- In a small ball-screw drive, this part carries a lock nut's clamping force to a pair of angular-contact bearings. Three per machine, 300 a year.
- Datum: the screw's shoulder. The bearings fill the first 16 mm of a 10 mm journal. Their inner rings are 15 mm across.
- The journal's M10 x 1 thread runs from 20 to 36 mm. The nut is 8 mm long and 16 mm across flats.
- The housing wall round the journal ends at 20 mm and has a 22 mm bore. An open spanner must reach the whole nut beyond the wall.
- Clamping force: 3 kN; the drive adds up to 800 N. The part turns with the screw at up to 900 rpm.
- Dry, some grease.

The nut can't reach the bearings: its thread starts 4 mm behind them, and a spanner has no room inside the wall. A ring 6 mm long solves both. It bridges the plain journal and puts the nut at 22 mm, 2 mm clear of the wall, with all 8 mm of it on the thread.

The outside is 15 mm, the same as the inner rings, so no force reaches seals or outer rings. In the 22 mm bore that leaves 3.5 mm all round. The bore is 10.1 mm, to slide over the thread.

Between the 0.3 mm outer chamfer and the bore, the end face has 83 mm². At 3.8 kN it sees 46 MPa, which is light for 303 stainless.

What matters is that both ends are parallel, since a tilted ring bends the screw. The part is turned, drilled and parted off, then held in a collet while the parted end is faced.

The part in build123d (millimetres):

```python
"""Bearing spacer. z = 0 is the end on the bearings, 16 mm from the screw's shoulder; z points away from the shoulder, toward the nut."""

from build123d import *

SPACER_L = 6
SMALL = dict(journal=10, end=8, bearing=26, inner=15, shim=19, nut=16, spanner=48, side=60, window=34, screw=5, holes=47.14, pilot=38.1,
             motor=56.4, shaft=8, shaft_l=21, coupling=(25, 30))  # NEMA 23 face, bearings 7000
LOW, HIGH = (Align.CENTER, Align.CENTER, Align.MIN), (Align.CENTER, Align.CENTER, Align.MAX)
RIGHT = (1, 0, 0)
BACK = (0, 1, 0)
UP = (0, 0, 1)


def at(point, toward=UP, along=None):
    """A place whose z points toward, and whose x lies along."""
    return Location(Plane(origin=point, z_dir=toward, x_dir=along or (BACK if abs(Vector(toward).X) > 0.9 else RIGHT)))


def bore(places, d, depth, lead=0):
    """Sinks a hole at each place, with a lead-in chamfer."""
    with Locations(*places):
        Cylinder(d / 2, depth, align=HIGH, mode=Mode.SUBTRACT)
        if lead:
            Cone(d / 2, d / 2 + lead, lead, align=HIGH, mode=Mode.SUBTRACT)


drive = SMALL

with BuildPart() as spacer:
    Cylinder(drive["inner"] / 2, SPACER_L, align=LOW)
    chamfer(spacer.edges().filter_by(GeomType.CIRCLE), 0.3)
    bore([at((0, 0, SPACER_L))], drive["journal"] + 0.1, SPACER_L)

result = spacer.part
```
